A farm drone's front frame joins two beams, arm hinges and landing legs, and houses circuit boards. Datum: middle of the beams' end plane; x forward, y left, z up; mm.

- Beams 22 × 64 butt from behind at y ±169, z 2, falling 10° forward. Each has two M6 ports 50 apart and takes cables.
- Hinge seats: centre (38, ±192, 3), facing outward, 5.7° back, 4.5° down. Four M8 at −17 and 30 along, ±22 across, pattern 6.7° nose-up. Lead openings: 25 at (7, 0), 10 at (8, 22 up).
- Leg seats below fall 8.3° forward: M6 at (44, ±183, −74), (65, ±138, −78).
- Nose shell: M4 at x 80, (±194, 32), (±187, −54).
- Bulkhead on top: M4 at (46, ±100, 43).
- Load cell behind: M6 at y −58 and −112, z 35.
- Three load cell leads pass the web: openings 14 at y ±163, z −44 and at y −146, z 25.
- Boards: 160 × 88 central, 48 × 72 either side.
- Each arm lifts 380 N, 610 square out from its seat and 490 forward along it.
- Outdoors; 30,000 yearly.

Many seats at odd angles, 30,000 times a year, point to one aluminium die casting (A380), drilled and tapped in a jig.

The shape is a trough, closed toward the beams and open forward. Its floor falls 8.3° to suit the leg seats, its roof rises 1.5°, and its ends lean outward with the hinge seats. So every side opens toward the front and the die pulls straight off.

Walls are 3 mm. The ends are 9 mm, because the arm's 380 × 0.61 = 232 N m, taken over 44 mm by two screws a row, pulls 2.6 kN on each M8. The 490 forward twists the seat by 380 × 0.49 = 186 N m; with the four screws 32 mm from their middle, that is another 1.4 kN across each, which an M8 also bears.

Where the beams meet the web it is 7 mm thick, with a cable way through it. The M6 heads sit on bosses cut square to the 10° slope. Pads thicken the floor over the leg screws. The boards stand on bosses 11 mm above the web's rear face, and two ribs stiffen the trough.

The outer leg screws, at y ±183, stand near the ends: a plain outer face is 3.8 mm from their axis, which leaves 0.8 mm beside the M6 thread, and its rounded lower edge cuts into the hole's mouth. So the foot of each end stands 4 mm further out, from x 34 to the front edge, with the leg seat's plane carried out under it. That leaves nearly 5 mm beside the thread, and the mouth whole. The foot's outer face is 14 mm high at its rear end, above a 2 mm bevel, and its top edge runs level from there: if it fell with the floor, it would lock the die.

The part in FreeCAD (millimetres):

```python
"""Front frame."""

import math
import FreeCAD as App
import Part
from FreeCAD import Vector

FRONT, REAR = "front", "rear"
ARM_ROOT = (288, 236, 502)
ARM_HEADING = 55
ARM_RISE = 1
HINGE_ROLL = -8  # folding, the front arms dip and the rear arms rise
CLEVIS_SKEW = 41
CLEVIS_STAND = 44
CLEVIS_SCREWS = [(w, h) for w in (-17, 30) for h in (-22, 22)]
CABLE_WAY, CABLE_WAY_D, SWITCH_WAY, SWITCH_WAY_D = (7, 0), 25, (8, 22), 10
BAY = {FRONT: 254, REAR: -236}
FRAME_DEPTH, FRAME_TOP, FRAME_BOTTOM, FRAME_WALL, FRAME_END, FRAME_DRAFT = 80, 42, -68, 3, 9, 1.5
BEAM_PAD, BEAM_SEAT = 7, 8.5  # the web where a beam meets it, and under its screws
BEAM_Y = 169
BEAM_SLOPE = 10
BEAM_FRONT_Z = 504
BEAM_PORT = 25
CELL_SCREWS = (58, 112)
FRONT_CELL_Z = 537
CELL_WAYS, PLUG_WAY_D = {1: (163, -44), -1: (-163, -44), 0: (-146, 25)}, 14  # in the front frame's web
LEG_D = 25
LEG_BEND = 75
LEG_LEAN = 9.5
TRACK = 458
SHOE_T = 2.8
FOOT_X, LEG_RAKE, RAMP = 268, 11, 31
SHIN, KNEE_RISE = 70, 123
SOCKET_TILT = 21.5
SOCKET_SCREW = 25
END_FOOT = (34, 4, -57)  # the wider foot of the front frame's ends: where it starts, how far it stands out, the top of its face
SHELL_LUGS = (32, -54)
BULKHEAD_FOOT = (46, 100)
BOARD_STAND = 11


def four(x, y):
    return [(a * x, b * y) for a in (-1, 1) for b in (-1, 1)]


BOARDS = {"Distribution board": four(75, 39) + [(0, 0)],
          "Spray board": [(0, 32), (0, -32)],
          "Weighing board": [(0, 32), (0, -32)]}
FRAME_BOARDS = {"Distribution board": (0, -13), "Weighing board": (-114, -16), "Spray board": (114, -16)}
PITCH = {3: 0.5, 4: 0.7, 5: 0.8, 6: 1, 8: 1.25}  # ISO 261
CLEAR = {3: 3.4, 4: 4.5, 5: 5.5, 6: 6.6, 8: 8.4}  # ISO 273
X, Y, Z = Vector(1, 0, 0), Vector(0, 1, 0), Vector(0, 0, 1)
DOWN = (0, 0, -1)


def sin(a):
    return math.sin(math.radians(a))


def cos(a):
    return math.cos(math.radians(a))


def tan(a):
    return math.tan(math.radians(a))


def polar(r, a, centre=(0, 0)):
    return Vector(centre[0] + r * cos(a), centre[1] + r * sin(a), 0)


def pos(x, y, z):
    return App.Placement(Vector(x, y, z), App.Rotation())


def rot(axis, angle):
    return App.Placement(Vector(0, 0, 0), App.Rotation(axis, angle))


def spot(place, *point):
    return place.multVec(Vector(*point))


def way(place, *along):
    return place.Rotation.multVec(Vector(*along))


def facing(at, z_dir, x_dir=None):
    if x_dir is None:
        return App.Placement(at, App.Rotation(Z, z_dir))
    z = Vector(z_dir).normalize()
    x = Vector(x_dir).normalize()
    return App.Placement(at, App.Rotation(x, z.cross(x), z, "ZXY"))


def outline(points, x, r=0, inset=0):
    """A convex polygon of (y, z) points at x, with corners of radius r, drawn in by inset."""
    corners, edges = [], []
    radius = r - inset if r else 0
    for k, point in enumerate(points):
        p = Vector(x, *point)
        a, b = ((Vector(x, *points[i % len(points)]) - p).normalize() for i in (k - 1, k + 1))
        half = math.degrees(a.getAngle(b)) / 2
        inward = (a + b).normalize()
        p = p + inward * (inset / sin(half))
        if radius:
            corners.append([p + a * (radius / tan(half)),
                            p + inward * (radius * (1 / sin(half) - 1)),
                            p + b * (radius / tan(half))])
        else:
            corners.append([p])
    for before, corner in zip([corners[-1], *corners], corners):
        if (before[-1] - corner[0]).Length > 1e-5:
            edges.append(Part.LineSegment(before[-1], corner[0]).toShape())
        if len(corner) > 1:
            edges.append(Part.Arc(*corner).toShape())
    return Part.Wire(edges)


def oblong(u0, u1, v0, v1):
    return [(u0, v0), (u1, v0), (u1, v1), (u0, v1)]


def pad(points, x0, x1, draft, r=0):
    """A polygon extruded from x0 to x1; it narrows toward x1."""
    inset = abs(x1 - x0) * tan(draft)
    return Part.makeLoft([outline(points, x0, r), outline(points, x1, r, inset)], True, True)


def pegs(points, d, x0, x1, draft):
    """Round bosses or holes, d across at x0; with draft they narrow toward x1."""
    height = abs(x1 - x0)
    along = Vector(1 if x1 > x0 else -1, 0, 0)
    return [Part.makeCone(d / 2, d / 2 - height * tan(draft), height, Vector(x0, y, z), along) for y, z in points]


def polyhedron(corners):
    """The convex polyhedron round the given corners."""
    points = [Vector(*corner) for corner in corners]
    count, rims, faces = len(points), set(), []
    for i in range(count):
        for j in range(i + 1, count):
            for k in range(j + 1, count):
                a, b, c = points[i], points[j], points[k]
                normal = (b - a).cross(c - a)
                if normal.Length < 1e-6:
                    continue
                normal.normalize()
                heights = [(p - a).dot(normal) for p in points]
                if min(heights) < -1e-6 and max(heights) > 1e-6:
                    continue
                rim = frozenset(n for n in range(count) if abs(heights[n]) <= 1e-6)
                if rim in rims:
                    continue
                rims.add(rim)
                if max(heights) > 1e-6:
                    normal = normal * -1
                u = (b - a).normalize()
                v = normal.cross(u)
                middle = (a + b + c) * (1 / 3)
                ring = sorted((points[n] for n in rim), key=lambda p: math.atan2((p - middle).dot(v), (p - middle).dot(u)))
                faces.append(Part.Face(Part.makePolygon(ring + [ring[0]])))
    return Part.Solid(Part.Shell(faces))


def faceted(corners, blend):
    """A body of flat facets with blended edges, round the given corners."""
    body = polyhedron(corners).makeOffsetShape(blend, 1e-4, True)
    return Part.Solid(body.Shells[0])


def plain(at, along, d, depth):
    """A drilled hole with its point."""
    return [Part.makeCylinder(d / 2, depth + 1, at - along, along),
            Part.makeCone(d / 2, 0, 0.3 * d, at + along * depth, along)]


def tapped(at, along, size, depth):
    """A drilled hole with its thread at the major diameter."""
    drilled = plain(at, along, round(size - PITCH[size] + 0.01, 1), depth + 3 * PITCH[size])
    return drilled + [Part.makeCylinder(size / 2, depth + 1, at - along, along)]


frame_place = pos(BAY[FRONT], 0, ARM_ROOT[2])
local = frame_place.inverse()
arm_place = pos(*ARM_ROOT) * rot(Z, ARM_HEADING) * rot(Y, -ARM_RISE)
hinge_place = arm_place * rot(X, HINGE_ROLL + 180)

CLEVIS = facing(polar(-CLEVIS_STAND, -CLEVIS_SKEW), polar(1, -CLEVIS_SKEW), polar(1, 90 - CLEVIS_SKEW))
BEAM_LENGTH = (BAY[FRONT] - BAY[REAR]) / cos(BEAM_SLOPE)

# The seat at the +y end of the cross frame, in the frame's coordinates
clevis_seat = local * hinge_place * CLEVIS
clevis_normal = way(clevis_seat, 0, 0, 1)


def frame_end_y(x, z):
    origin = clevis_seat.Base
    return origin.y - (clevis_normal.x * (x - origin.x) + clevis_normal.z * (z - origin.z)) / clevis_normal.y


shell_lugs = [(side * round(frame_end_y(FRAME_DEPTH, z) - 5), z) for z in SHELL_LUGS for side in (1, -1)]


def beam_z(x):
    return BEAM_FRONT_Z + (BAY[FRONT] - x) * tan(BEAM_SLOPE)


def beam_place(side):
    x = (BAY[FRONT] + BAY[REAR]) / 2
    return pos(x, side * BEAM_Y, beam_z(x)) * rot(Y, BEAM_SLOPE)


# Seats of the screws that go through the cross frame into the beams' ports
beam_screws = [local * beam_place(side) * facing(Vector(BEAM_LENGTH / 2 + BEAM_SEAT - z * tan(BEAM_SLOPE), 0, z), X)
               for side in (1, -1) for z in (BEAM_PORT, -BEAM_PORT)]


def loop_place(side):
    """A landing loop is drawn in its own x-y plane."""
    return pos(0, side * TRACK / 2, LEG_D / 2 + SHOE_T + 1.5) * rot(X, 90 + side * LEG_LEAN)


leg_down = Vector(sin(LEG_RAKE), -cos(LEG_RAKE), 0)

# The slope of the cross frame's floor at which one leg socket serves all four legs
leg = way(loop_place(1), *leg_down)
floor_slope = math.degrees(math.acos(cos(SOCKET_TILT) / math.hypot(leg.x, leg.z)) - math.atan(abs(leg.x / leg.z)))
frame_floor = frame_place * pos(0, 0, FRAME_BOTTOM) * rot(Y, floor_slope) * rot(X, 180)


def loop_end():
    """The front socket's seat, up from the toe and the knee of the landing loop."""
    toe = polar(LEG_BEND / cos((RAMP + SHIN) / 2), (SHIN - RAMP) / 2 - 90, (FOOT_X, LEG_BEND))
    knee = Vector(toe.x + (KNEE_RISE - toe.y) / tan(SHIN), KNEE_RISE, 0)
    floor = loop_place(1).inverse() * frame_floor
    normal = way(floor, 0, 0, 1)
    return knee + leg_down * ((floor.Base - knee).dot(normal) / leg_down.dot(normal))


def socket_place(side):
    top, down = spot(loop_place(side), *loop_end()), way(loop_place(side), *leg_down)
    normal = way(frame_floor, 0, 0, 1)
    return facing(top, down, normal - down * normal.dot(down))


FRAME_ROOF = pos(0, 0, FRAME_TOP) * rot(Y, -FRAME_DRAFT)
BULKHEAD_SEATS = [FRAME_ROOF * pos(BULKHEAD_FOOT[0], side * BULKHEAD_FOOT[1], 0) for side in (1, -1)]


def frame_trough(wall, end_wall, blend):
    inset, corners = wall + blend, []
    for x in (inset, FRAME_DEPTH + 10):
        for z in (FRAME_TOP + x * tan(FRAME_DRAFT) - inset / cos(FRAME_DRAFT),
                  FRAME_BOTTOM - x * tan(floor_slope) + inset / cos(floor_slope)):
            y = frame_end_y(x, z) - (end_wall + blend) / clevis_normal.y
            corners += [(x, y, z), (x, -y, z)]
    return faceted(corners, blend)


frame_board_screws = [(y + u, z + v) for name, (y, z) in FRAME_BOARDS.items() for u, v in BOARDS[name]]
leg_screws = [local * socket_place(side) * rot(Y, SOCKET_TILT) * pos(0, y, 0)
              for side in (1, -1) for y in (SOCKET_SCREW, -SOCKET_SCREW)]


def frame_casting():
    floor = local * frame_floor
    frame = frame_trough(0, 0, 4).cut(frame_trough(FRAME_WALL, FRAME_END, 2))
    inner = min(abs(screw.Base.y) for screw in leg_screws)
    for side in (1, -1):  # pads over the leg sockets
        corners = [tuple(spot(floor, x, side * y, -z))
                   for x, past, top in ((-3, 5.5, 6.5), (90, 4, 5))
                   for y, fall in ((inner - past, 0), (200, 1.8 if x < 0 else 1))
                   for z in (2.2, top - fall)]
        frame = frame.fuse(faceted(corners, 1.5)).removeSplitter()
    frame = frame.multiFuse(pegs(shell_lugs, 8, FRAME_DEPTH, 2, -0.55)).removeSplitter()
    # ribs
    ribs = [pad(oblong(y - 1.6, y + 1.6, FRAME_BOTTOM - 5, FRAME_TOP + 2), 2, 16, 1.2) for y in (-86, 86)]
    frame = frame.multiFuse(ribs).removeSplitter()
    frame = frame.multiFuse(pegs(frame_board_screws, 7, BOARD_STAND, 2, -2)).removeSplitter()
    bosses = []
    for seat in beam_screws:
        boss = pegs([(seat.Base.y, seat.Base.z)], 14, 2, BEAM_SEAT + 4, 3)[0]
        bosses.append(boss.cut(Part.makeCylinder(20, 20, seat.Base, way(seat, 0, 0, 1))))
    frame = frame.multiFuse(bosses).removeSplitter()

    cell_bosses = [(-x, FRONT_CELL_Z - ARM_ROOT[2]) for x in CELL_SCREWS]
    frame = frame.multiFuse(pegs(cell_bosses, 12, 2, 10, 2)).removeSplitter()
    frame = frame.cut(pegs(cell_bosses, 4.4, 10, 0, 2))
    # ribs for the threads of the bulkhead
    ribs = [pad(oblong(y - 5, y + 5, FRAME_TOP - 5.8, FRAME_TOP + 1), 2, BULKHEAD_FOOT[0] + 6, 1, 1.5)
            for y in (BULKHEAD_FOOT[1], -BULKHEAD_FOOT[1])]
    frame = frame.multiFuse(ribs).removeSplitter()
    frame = frame.cut(pegs(CELL_WAYS.values(), PLUG_WAY_D, 0, FRAME_WALL + 0.5, -1))

    z = beam_z(BAY[FRONT]) - ARM_ROOT[2]
    for side in (1, -1):  # pads for the beams, with the cable ways into them
        y = side * BEAM_Y
        points = [(y + side * u, z + v) for u, v in ((-12, -36), (8, -36), (40, -8), (40, 39), (-12, 39))]
        frame = frame.fuse(pad(points, FRAME_WALL - 1, BEAM_PAD, 8, 4)).removeSplitter()
        frame = frame.cut(pad(oblong(y - 8.5, y + 8.5, z - 15, z + 15), BEAM_PAD + 0.5, -1, 8, 7))
    frame = frame.common(frame_trough(0, 0, 4)).removeSplitter()

    start, out, top = END_FOOT
    for side in (1, -1):  # feet round the outer leg screws; their tops don't fall with the floor, which would lock the die
        corners = []
        for x in (start, FRAME_DEPTH + 5):
            base = FRAME_BOTTOM - x * tan(floor_slope)
            corners += [(x, side * (frame_end_y(x, z) + u), z)
                        for u, z in ((-6, base), (out - 2, base), (out, base + 2), (out, top), (-6, top + out + 6))]
        frame = frame.fuse(polyhedron(corners)).removeSplitter()
    return frame.cut(Part.makeBox(40, 600, 400, Vector(FRAME_DEPTH, -300, -200)))


def frame_holes():
    seat, holes = clevis_seat, []
    for side in (1, -1):
        def at(w, h):
            return [Vector(v.x, side * v.y, v.z) for v in (spot(seat, w, h, 0), way(seat, *DOWN))]
        for w, h in CLEVIS_SCREWS:
            holes += tapped(*at(w, h), 8, FRAME_END + 2.5)
        holes += plain(*at(*CABLE_WAY), CABLE_WAY_D, FRAME_END + 1)
        holes += plain(*at(SWITCH_WAY[0], -SWITCH_WAY[1]), SWITCH_WAY_D, 12)
    for screw in leg_screws:
        holes += tapped(screw.Base, way(screw, *DOWN), 6, 12)
    for screw in beam_screws:
        holes += plain(screw.Base, way(screw, *DOWN), CLEAR[6], BEAM_SEAT + 2)
    for y, z in shell_lugs:
        holes += tapped(Vector(FRAME_DEPTH, y, z), Vector(-1, 0, 0), 4, 8.1)
    for y, z in frame_board_screws:
        holes += tapped(Vector(BOARD_STAND, y, z), Vector(-1, 0, 0), 3, 7.2)
    for foot in BULKHEAD_SEATS:
        holes += tapped(foot.Base, way(foot, *DOWN), 4, 8)
    for x in CELL_SCREWS:
        holes += tapped(Vector(0, -x, FRONT_CELL_Z - ARM_ROOT[2]), Vector(1, 0, 0), 6, 12)
    return holes


blank = frame_casting()
holes = frame_holes()

result = blank.cut(holes).removeSplitter()
Part.show(result)
```
